A 0.3 W motor turns this propeller at up to 1,400 rpm, clockwise as seen from the room, and it has to blow air toward the room. Datum: shaft axis, at the hub's shoulder face, z toward the room.

The propeller lies against that shoulder, 16 mm across, from behind. A 12 mm spigot passes through it and is closed over at the back. The nearest fixed metal is two screw heads 13.1 mm behind the datum, 20.5 mm to either side of the axis, and the edge of a plate 13.5 mm behind it, passing below the axis; keep at least 3 mm from them all. A second propeller turns on a parallel axis 124 mm to the side, and the two must not touch.

It works in warm air above a stove, next to metal at up to 120 °C. Low weight and good balance matter, as the motor has little torque for starting. We need 120,000 a year, two for each fan.

Sheet aluminium suits the heat, the weak motor and the quantity: 1 mm 5052-H32, blanked flat and then formed between matched dies. It is ductile enough for the twist, and one die makes all six blades alike, which gives the balance.

The diameter is 118 mm, leaving 6 mm between neighbouring circles. Each blade spans 46° seen along the shaft and about 50° before forming, so the flat blank keeps 10° gaps for the punch. The twist to 25° of pitch is spread over 12 mm from the root, to avoid a sharp crease. The blades are slightly hollow toward the room, on a 160 mm radius. Their rear edges reach about 8 mm back and clear the plate by 5 mm.

The disc is dished by 1.2 mm outside the hub's seat, which stiffens it. At 1,400 rpm a 3.6 g blade pulls about 3 N on a root 14 mm wide, only 0.2 MPa. The centre hole is 12.1 mm.

CAD program (FreeCAD, mm):

```python
"""Propeller."""

from math import cos, radians, sin

import FreeCAD as App
import Part
from FreeCAD import Vector

BLADES, TIP_R, BLADE_SPREAD, BLADE_CORNER_R, BLADE_T = 6, 59, 23, 10.5, 1
PITCH, TWIST_FROM, TWIST_L, RAKE, CAMBER_R = 25, 17, 12, 0.045, 160  # hollow toward the room: it blows forward when it turns clockwise
DISC_R, DISH_R, DISH_FOOT_R, DISH_H = 16.5, 13, 16, 1.2
DISC_HOLE = 12.1


def line(start, end):
    return Part.LineSegment(start, end).toShape()


def spline(points, **tangents):
    curve = Part.BSplineCurve()
    curve.interpolate(Points=points, **tangents)
    return curve.toShape()


def blade_outline():
    """One blade, seen along the shaft: a sector with round corners."""
    x, y = TIP_R * cos(radians(BLADE_SPREAD)), TIP_R * sin(radians(BLADE_SPREAD))
    centre = Vector(0, 0, -TIP_R)
    start, middle, end = Vector(x, -y, -TIP_R), Vector(TIP_R, 0, -TIP_R), Vector(x, y, -TIP_R)
    wire = Part.Wire([line(centre, start), Part.Arc(start, middle, end).toShape(), line(end, centre)])
    sector = Part.Face(wire).extrude(Vector(0, 0, 2 * TIP_R))
    corners = [e for e in sector.Edges if e.BoundBox.ZLength > TIP_R and e.BoundBox.XMin > x / 2]
    return sector.makeFillet(BLADE_CORNER_R, corners)


def blade_form(front=0, back=-BLADE_T, half=32, step=1.5):
    """The blade's sheet before trimming: flat at the root, twisting into its pitch and camber."""
    sections = []
    for reach in (i * step for i in range(int((TIP_R - TWIST_FROM) / step) + 4)):
        share = sin(radians(90 * min(reach / TWIST_L, 1))) ** 2
        sag = share * half**2 / (2 * CAMBER_R)
        front_points = [Vector(0, -half, front + sag), Vector(0, 0, front), Vector(0, half, front + sag)]
        back_points = [Vector(0, half, back + sag), Vector(0, 0, back), Vector(0, -half, back + sag)]
        section = Part.Wire([
            spline(front_points),
            line(front_points[-1], back_points[0]),
            spline(back_points),
            line(back_points[-1], front_points[0]),
        ])
        section.Placement = App.Placement(
            Vector(TWIST_FROM + reach, 0, share * RAKE * reach - DISH_H),
            App.Rotation(Vector(1, 0, 0), share * PITCH),
        )
        sections.append(section)
    return Part.makeLoft(sections, True, False, False, 8)


def dish_form(front=0, back=-BLADE_T, rim=TWIST_FROM + 3):
    """The dished disc before trimming."""
    outward, inward = Vector(1, 0, 0), Vector(-1, 0, 0)
    front_axis, front_dish = Vector(0, 0, front), Vector(DISH_R, 0, front)
    front_foot, front_rim = Vector(DISH_FOOT_R, 0, front - DISH_H), Vector(rim, 0, front - DISH_H)
    back_axis, back_dish = Vector(0, 0, back), Vector(DISH_R, 0, back)
    back_foot, back_rim = Vector(DISH_FOOT_R, 0, back - DISH_H), Vector(rim, 0, back - DISH_H)
    profile = Part.Wire([
        line(front_axis, front_dish),
        spline([front_dish, front_foot], InitialTangent=outward, FinalTangent=outward),
        line(front_foot, front_rim),
        line(front_rim, back_rim),
        line(back_rim, back_foot),
        spline([back_foot, back_dish], InitialTangent=inward, FinalTangent=inward),
        line(back_dish, back_axis),
        line(back_axis, front_axis),
    ])
    dish = Part.Face(profile).revolve(Vector(0, 0, 0), Vector(0, 0, 1), 360)

    corner_r = TWIST_FROM / cos(radians(180 / BLADES))
    angles = [radians((i + 0.5) * 360 / BLADES) for i in range(BLADES)]
    corners = [Vector(corner_r * cos(a), corner_r * sin(a), -TIP_R) for a in angles]
    hexagon = Part.Face(Part.makePolygon(corners + corners[:1])).extrude(Vector(0, 0, 2 * TIP_R))
    return dish.common(hexagon)


outline = blade_outline()
blade = blade_form().common(outline)
turns = [i * 360 / BLADES for i in range(BLADES)]

trim = Part.makeCylinder(DISC_R, 2 * TIP_R, Vector(0, 0, -TIP_R))
trim = trim.multiFuse([outline.rotated(Vector(0, 0, 0), Vector(0, 0, 1), turn) for turn in turns])
trim = trim.cut(Part.makeCylinder(DISC_HOLE / 2, 2 * TIP_R, Vector(0, 0, -TIP_R)))

propeller = dish_form().common(trim)
propeller = propeller.multiFuse([blade.rotated(Vector(0, 0, 0), Vector(0, 0, 1), turn) for turn in turns])

result = propeller.removeSplitter()
Part.show(result)
```
